- The first gear on the motor that drives a robot cleaner's main brush.
- Motor shaft: 2.3 mm, steel, knurled. The gear must hold on it without a flat or a key.
- Datum: the shaft's axis, with z = 0 at the near face of the mating gear's teeth.
- Mating gear: acetal, 42 teeth, module 0.6, 20 degrees, profile shift −0.3, teeth from z 0 to 3.0, axis 16.2 mm away.
- Reduction wanted at this mesh: 3.5:1.
- 9,000 rpm. When the brush jams, the torque reaches 0.017 N m until the current is cut.
- Greased, inside a closed case; hair and dust are kept out.
- 50,000 a year.

3.5:1 against 42 teeth means 12 teeth. So few would be undercut at the root, so they take a profile shift of +0.3, which matches the mating gear's −0.3 and keeps the axes 16.2 mm apart. The tip diameter is 8.8 mm.

In a jam the teeth carry 0.017 / 0.0036 = 4.7 N. Over 3 mm that is about 9 MPa with a form factor of 0.3, well within moulded acetal, which is also quiet at this speed. A brass pinion would be stronger than the job needs.

The gear is 3.2 mm long, 0.2 more than its mate, so a small error in pressing it on doesn't cost tooth contact. The bore is 2.24 mm, 0.06 under the shaft. That stretches it by 2.7 % and lets the knurl bite in. About 1.9 mm of material remains between bore and tooth root, enough to hold the grip without splitting.

The model, in CadQuery:

```python
"""Roller pinion. Here z = 0 is the gear's own end next to the motor, which sits at z = -0.1 from the brief's datum, so that the gear stands 0.1 mm past its mate's teeth at each end."""

import math
import cadquery as cq

PRESS = 0.03
MODULE, SHIFT, BACKLASH = 0.6, 0.3, 0.12
PINION_Z = 12
ROLLER_GEAR_Z = 27
FACE = 3.0


def polar(r, angle):
    return r * math.cos(math.radians(angle)), r * math.sin(math.radians(angle))


def tip_r(teeth):
    return MODULE * (teeth / 2 + 1 + shift_of(teeth))


def shift_of(teeth):
    return SHIFT if teeth in (PINION_Z, ROLLER_GEAR_Z) else -SHIFT


def gear(teeth):
    """20 degree involute teeth, the first on +x."""
    angle, pitch_r = math.radians(20), MODULE * teeth / 2
    base_r, root_r = pitch_r * math.cos(angle), tip_r(teeth) - 2.25 * MODULE
    thick = MODULE * (math.pi / 2 + 2 * shift_of(teeth) * math.tan(angle)) - BACKLASH / 2
    involute = lambda a: math.tan(a) - a
    half = lambda r: math.degrees(thick / (2 * pitch_r) + involute(angle) - involute(math.acos(min(base_r / r, 1))))
    radii = (root_r, pitch_r + MODULE * shift_of(teeth), tip_r(teeth))
    outline = cq.Workplane("XY").moveTo(*polar(root_r, -half(root_r)))
    for at in (360 * k / teeth for k in range(teeth)):
        rise, fall = ([polar(r, at + way * half(r)) for r in radii] for way in (-1, 1))
        outline = (
            outline.threePointArc(rise[1], rise[2])
            .lineTo(*fall[2])
            .threePointArc(fall[1], fall[0])
            .lineTo(*polar(root_r, at + 360 / teeth - half(root_r)))
        )
    return outline.close()


bore = 2.3

wheel = gear(PINION_Z).moveTo(0, 0).circle(bore / 2 - PRESS).extrude(FACE + 0.2)

result = wheel
```
